This piece is the middle of a micro servo's case, 22.9 × 12.1 mm outside, and carries its gear shafts, motor and circuit board. Measured from the centre of its lower face, a knurled 1.1 mm pin stands at x = 0.65 with its foot at z = 5.6, and a knurled 2.0 mm shaft at x = -5.35 with its foot at z = 4.8. The motor hangs at x = 6.25 with its front at z = 9.4; it is 10 mm wide in y, 8 mm over flats, with a 4.0 mm front boss 0.8 mm high. Gears start at z = 10.8, and the top case meets this piece at z = 10.6. The bottom cover meets it at z = 0 and keeps the motor and the board from dropping; the servo's lead is clamped between the two at the -x end. The board's upper face lies at z = -1.3, with two 0.9 mm holes at x = -0.15, 7.4 mm apart. A ring, the pivot body, is pressed round the shaft's seat between z = 4.5 and the deck; it is 9.4 mm across, with a flat 4.3 mm from its axis on the pin's side, and its bore is 4.17 mm up to z = 6.7 and about 4.8 mm above. Four 1 mm screws pass through at 20.2 × 9.4 mm. A blocked output pushes the shaft sideways with 35 N at z = 17.55, and a thumb adds 40 N downwards. Gears must be visible, broad walls under 1 mm do not fill, and 300,000 are needed a year.

The two shafts and the motor must keep their distances, so one deck, 1.2 mm thick, holds all three. I mould the piece in clear ABS, with 1.05 mm walls that fill. Beside the motor they thin to 0.95 mm, and to 0.4 mm at the two screw holes there, 0.25 mm at their mouths. Between each of the four screw holes and the outside, 0.63 mm is left at the lower face and 0.66 mm at the upper. These strips are at most 2 mm wide, but the first shots must show that they fill.

The shaft's load is the hard one. Its seat is 5.8 mm deep, of which 5.2 mm grips. At stall the mouth sees 6 × 345 N mm / (2.0 × 5.2²) + 3.4 = 42 MPa, close to the yield of ABS, so this needs a test. The seat is blind, with a 1.1 mm floor that takes the thumb's push.

The motor's boss centres in a 3.97 mm hole. A cross wall and the end wall stand against its flats and take its torque. Three ribs back the ring, others come down to the board, and two eight-sided pegs, 1.0 mm over corners, crush lightly in its holes. Lips 0.6 mm high on both faces locate the other case pieces. A pad 0.2 mm high lifts the first gear off the deck.

The model, in CadQuery:

```python
"""Middle case, with z = 0 at its lower face; the heights in the constants count from the servo's underside, LOWER_SEAM further down."""

from math import pi, radians, tan
import cadquery as cq

LENGTH, WIDTH, CORNER_R = 22.9, 12.1, 0.6
EDGE_R, ROOT_R, DRAFT = 0.3, 0.25, 0.6
WALL = 1.05
FLOOR = 1.1
LOWER_SEAM = 5.2
UPPER_SEAM = 15.8
GEAR_DECK = 14.6  # underside of the middle case's deck
LIP = 0.5
LIP_H = 0.6
LIP_LENGTH = 16.6
LIP_WIDTH = 5.6
RIB, RIB_STOCK = 1.2, 0.2  # ribs at their root, and how far those round the pivot body reach into its pocket
LEAD_IN = 0.3
STEEP = 60
LIP_LEAD_ANGLE = 35
MESHES = [(0.2, 9, 47), (0.2, 13, 47), (0.25, 12, 36), (0.3, 10, 30)]
CENTRES = [m * (small + large) / 2 for m, small, large in MESHES]
OUTPUT_X = -5.35
PIN_X = OUTPUT_X + CENTRES[3]
MOTOR_X = PIN_X + CENTRES[0]
SLIP = 0.1
GEAR_1_Z = 16.0
GEAR_GATE_R = 2.4
STUB_GROOVE_W, STUB_GROOVE_H = 1.0, 0.2  # in the deck, under the gates of gear 1
PIN_FOOT_D = 1.1
PIN_Z = 10.8
PIN_BOSS_D = 3.1
PIN_PAD_D = 2.4
SHAFT_FOOT_D = 2.0
SHAFT_Z = 10.0
FOOT_PRESS = 0.015
SEAT_PRESS = 0.03
PIVOT_D, PIVOT_FLAT, PIVOT_Z = 9.4, 4.3, 9.7
SHAFT_BOSS_D = 4.4
PIVOT_SEAT_D = 4.2
PIVOT_SEAT_TOP = 12.0
SCALLOP_END = 3.0
SCREW_PITCH_X = 20.2
SCREW_PITCH_Y = 9.4
SCREW_HOLE = 1.15
SCREW_BOSS_D = 3.1
MOTOR_D = 10.0
MOTOR_FLATS = 8.0
MOTOR_BOSS_D = 4.0
CRADLE_X = 3.9
CRADLE_Z = 8.0
BOARD_WIDTH = 9.6
BOARD_T = 0.8
BOARD_Z = 3.1
BOARD_TOP = BOARD_Z + BOARD_T
BOARD_RIB_X = -7.4
BOARD_RIB_SPAN = 10.6
BOARD_GRIP = 0.55
PEG_X, PEG_PITCH, PEG_HOLE, PEG_PRESS, PEG_RIB_W, PEG_RIB_L = -0.15, 7.4, 0.9, 0.1, 1.5, 2.35
SLOPE = tan(radians(DRAFT))


def level(z, x=0.0):
    return cq.Workplane("XY", origin=(x, 0, z))


def hanging(profile, z, depth):
    """A profile extruded down from this height, with draft."""
    return profile.extrude(depth, taper=DRAFT).rotate((0, 0, 0), (1, 0, 0), 180).translate((0, 0, z))


def edges_at(part, z):
    """The edges that lie level at this height."""
    return part.edges().filter(lambda e: abs(e.BoundingBox().zmin - z) + e.BoundingBox().zlen < 1e-3)


def screw_places():
    return cq.Workplane("XY").rarray(SCREW_PITCH_X, SCREW_PITCH_Y, 2, 2)


def led_in_hole(part, mouth, d, depth, angle=90):
    """A hole with a lead-in of this cone angle at its mouth."""
    return part.copyWorkplane(mouth).cskHole(d, d + 2 * LEAD_IN * tan(radians(angle / 2)), angle, depth)


def from_below(z, x):
    return cq.Workplane(cq.Plane((x, 0, z), (1, 0, 0), (0, 0, -1)))


def room_outline():
    """The inside of the case, round the four screw bosses."""
    return (
        cq.Sketch()
        .rect(LENGTH - 2 * WALL, WIDTH - 2 * WALL)
        .rarray(SCREW_PITCH_X, SCREW_PITCH_Y, 2, 2)
        .circle(SCREW_BOSS_D / 2, mode="s")
        .reset()
    )


def lip_outline(lower):
    """The outside of a seam's lips. The lower ones leave out the end where the lead comes out, the upper ones the sides that the top case hollows out round the gears."""
    across = LENGTH - 2 * (WALL - LIP)
    side_start = -LIP_LENGTH / 2 if lower else SCALLOP_END
    return (
        cq.Sketch()
        .push([((side_start + LIP_LENGTH / 2) / 2, 0)])
        .rect(LIP_LENGTH / 2 - side_start, WIDTH - 2 * (WALL - LIP))
        .reset()
        .push([(across / 4 if lower else 0, 0)])
        .rect(across / 2 if lower else across, LIP_WIDTH)
        .reset()
        .clean()
    )


def lips(lower):
    """A seam's lips, standing on z = 0 and still solid inside; their ends are bevelled."""
    straight = LIP_H - LEAD_IN
    return (
        cq.Workplane("XY")
        .placeSketch(lip_outline(lower))
        .extrude(straight, taper=DRAFT)
        .faces(">Z")
        .wires()
        .toPending()
        .extrude(LEAD_IN, taper=LIP_LEAD_ANGLE)
    )


def motor_outline(grow):
    return cq.Sketch().circle(MOTOR_D / 2 + grow).rect(MOTOR_FLATS + 2 * grow, 2 * MOTOR_D, mode="i")


def pivot_outline(inset):
    return (
        cq.Sketch()
        .circle(PIVOT_D / 2 - inset)
        .push([(PIVOT_FLAT - inset + PIVOT_D / 2, 0)])
        .rect(PIVOT_D, PIVOT_D, mode="s")
        .reset()
    )


def side_places(x, pitch):
    return cq.Workplane("XY").pushPoints([(x, pitch / 2), (x, -pitch / 2)])


height, deck, foot, seat = (z - LOWER_SEAM for z in (UPPER_SEAM, GEAR_DECK, BOARD_TOP, PIVOT_SEAT_TOP))
lean = (deck - foot) * SLOPE

case = (
    cq.Workplane("XY")
    .placeSketch(cq.Sketch().rect(LENGTH, WIDTH).vertices().fillet(CORNER_R).reset())
    .extrude(height, taper=DRAFT)
    .union(lips(lower=True).rotate((0, 0, 0), (1, 0, 0), 180))
    .cut(level(-LIP_H).placeSketch(room_outline()).extrude(deck + LIP_H, taper=DRAFT))
)
case = edges_at(case, deck).fillet(ROOT_R)
case = case.union(lips(lower=False).translate((0, 0, height))).cut(
    level(height).box(LENGTH - 2 * WALL, WIDTH - 2 * WALL, LIP_H, centered=(True, True, False))
)

# cross wall, boss of the gear pin, and ribs round the pivot body
cross_wall = cq.Workplane("XY").moveTo(MOTOR_X - (MOTOR_FLATS + RIB + SLIP) / 2, 0).rect(RIB, WIDTH - WALL)
boss_and_ribs = (
    cq.Workplane("XY")
    .moveTo(PIN_X, 0)
    .circle(PIN_BOSS_D / 2)
    .center(OUTPUT_X, 0)
    .polarArray((PIVOT_D + RIB) / 2 - RIB_STOCK, 90, 180, 3)
    .rect(RIB, RIB)
)
for feature in (cross_wall, boss_and_ribs):
    case = case.union(hanging(feature, deck, GEAR_DECK - PIVOT_Z))

# ribs that cradle the motor
cradle = side_places(CRADLE_X, WIDTH - 3 * WALL).rect(RIB, 1.5 * RIB)
case = case.union(hanging(cradle, deck, GEAR_DECK - CRADLE_Z))

# the board lies under four ribs, whose feet reach into the cover
for x, width, depth in ((BOARD_RIB_X, RIB, 2 * BOARD_GRIP), (PEG_X, PEG_RIB_W, PEG_RIB_L)):
    ribs = side_places(x, BOARD_RIB_SPAN - depth).rect(width, depth)
    case = case.union(hanging(ribs, deck, deck + LIP_H))
for feet in (
    side_places(BOARD_RIB_X, BOARD_WIDTH - LEAD_IN).rect(RIB - EDGE_R, BOARD_GRIP),
    side_places(PEG_X, PEG_PITCH + LEAD_IN).rect(RIB, PEG_RIB_W + SLIP),
):
    case = case.union(hanging(feet, -LIP_H, -foot - LIP_H))

# two pegs, whose corners crush in its holes, locate it and hold it there until the cover is on
pegs = (
    level(foot)
    .pushPoints([(PEG_X, PEG_PITCH / 2), (PEG_X, -PEG_PITCH / 2)])
    .polygon(8, PEG_HOLE + PEG_PRESS)
    .extrude(-BOARD_T - LEAD_IN)
    .faces("<Z")
    .edges()
    .chamfer(LEAD_IN)
)
case = case.union(pegs)

# the motor and the pivot body slide up between the ribs, which close in on them towards the deck and grip the body
case = case.cut(level(foot, MOTOR_X).placeSketch(motor_outline(lean)).extrude(deck - foot, taper=DRAFT))
case = case.cut(
    level(foot, OUTPUT_X).placeSketch(pivot_outline(SEAT_PRESS / 2 - lean)).extrude(deck - foot, taper=DRAFT)
)

# boss of the pivot shaft, which ends in a straight seat for the pivot body
shaft_boss = cq.Workplane("XY").moveTo(OUTPUT_X, 0).circle(SHAFT_BOSS_D / 2)
case = case.union(hanging(shaft_boss, deck, deck - seat))
case = case.union(
    level(SHAFT_Z - FLOOR - LOWER_SEAM, OUTPUT_X)
    .circle(PIVOT_SEAT_D / 2)
    .extrude(PIVOT_SEAT_TOP - SHAFT_Z + FLOOR)
    .faces("<Z")
    .edges()
    .chamfer(LEAD_IN)
)
case = edges_at(case, deck).filter(lambda e: abs(e.Length() - pi * SHAFT_BOSS_D) < SLIP).fillet(ROOT_R)

# groove in which the gate stubs of gear 1 run clear
case = case.cut(
    level(height, PIN_X)
    .circle(GEAR_GATE_R + STUB_GROOVE_W / 2)
    .circle(GEAR_GATE_R - STUB_GROOVE_W / 2)
    .extrude(-STUB_GROOVE_H)
)

# thrust pad and seat of the gear pin
case = case.union(level(height, PIN_X).circle(PIN_PAD_D / 2).extrude(GEAR_1_Z - UPPER_SEAM))
case = led_in_hole(case, level(GEAR_1_Z - LOWER_SEAM, PIN_X), PIN_FOOT_D - FOOT_PRESS, GEAR_1_Z - PIN_Z)

# seats of the pivot shaft, led in from above, and of the motor's boss, led in from below
case = led_in_hole(case, level(height, OUTPUT_X), SHAFT_FOOT_D - FOOT_PRESS, UPPER_SEAM - SHAFT_Z, STEEP)
case = led_in_hole(case, from_below(deck, MOTOR_X), MOTOR_BOSS_D - SEAT_PRESS, height - deck)

# screw holes, drafted from both ends and led in from below
case = case.cut(screw_places().circle(SCREW_HOLE / 2).extrude(height / 2, taper=DRAFT))
case = case.cut(hanging(screw_places().circle(SCREW_HOLE / 2), height, height / 2))
lead_in = cq.Solid.makeCone(SCREW_HOLE / 2 + LEAD_IN / 2, SCREW_HOLE / 2 - LEAD_IN / 2, 2 * LEAD_IN)
case = case.cut(screw_places().eachpoint(lambda loc: lead_in.moved(loc), True))

result = case
```
